A floor camera on a transport robot reads position codes from 100 mm up. It needs a carrier, because the two wheel drives fill the space just ahead of it and the nearest supports stand behind.

Measured from the camera's axis, y toward the tail:
- Camera: 130 g, case 44 x 40 mm, two M4 screws from above at x ±29. Its lens is 28 mm across and reaches 10 mm below the case.
- Supports: two 12 mm posts at x ±30, y = 44, with M6 threads in their tops. They will be cut to suit your thickness.
- Room: 28 mm ahead, 60 mm aft, 45 mm to each side, where the drives' cables hang in loops.

The picture must not shake when the robot crosses floor edges. We need 500 a year, and the camera has to come out from above.

A flat plate on the two posts reaches forward under the camera; no bend is needed. It is laser-cut from 3 mm 5052 sheet, 80 x 74 mm, with corners of 5 mm. That covers the camera's ears and leaves 4.7 mm behind the posts' holes.

The camera hangs 44 mm ahead of its supports, so stiffness decides the thickness. An 80 x 3 mm section gives 3 x 70,000 x 180 / 44³ = 440 N/mm, and the camera's 1.3 N bends it by 0.003 mm. Even a tenfold knock bends it by only 0.03 mm.

The lens drops through a 30 mm hole with 1 mm to spare all round. Two M4 clinch nuts are pressed in from below, so the camera unscrews from above without a spanner underneath. The posts' holes are 6.6 mm, which leaves room to line the plate up.

The model, in build123d:

```python
"""Bridge plate. It is drawn where it lies in the robot, seen from above, with y toward the tail.

The origin is midway between the drive wheels, 76 mm ahead of the camera's axis; z = 0 is the plate's underside.
"""

from build123d import *

CLEAR = {3: 3.4, 4: 4.5, 5: 5.5, 6: 6.6}  # clearance holes
CLINCH = {4: (5.4, 7.9, 2), 5: (6.4, 8.7, 2), 6: (8.7, 11, 4)}  # self-clinching nuts: hole, body, height
CAMERA_UNIT = ((44, 40, 36), (29, 0))
CAMERA_AT = (0, 76)
CAMERA_HOLE = 30
BRIDGE = (80, 74)
BRIDGE_Y = 91
BRIDGE_T = 3
POSTS = [(x, 120) for x in (30, -30)]


def both(points):
    """The points, and the same turned half round."""
    return list(points) + [(-x, -y) for x, y in points]


def ears(unit, at=(0, 0)):
    return [(at[0] + x, at[1] + y) for x, y in both([unit[1]])]


with BuildPart() as bridge:
    with BuildSketch():
        with Locations((0, BRIDGE_Y)):
            RectangleRounded(*BRIDGE, 5)
        for points, d in (([CAMERA_AT], CAMERA_HOLE), (ears(CAMERA_UNIT, CAMERA_AT), CLINCH[4][0]), (POSTS, CLEAR[6])):
            with Locations(*points):
                Circle(d / 2, mode=Mode.SUBTRACT)
    extrude(amount=BRIDGE_T)

result = bridge.part
```
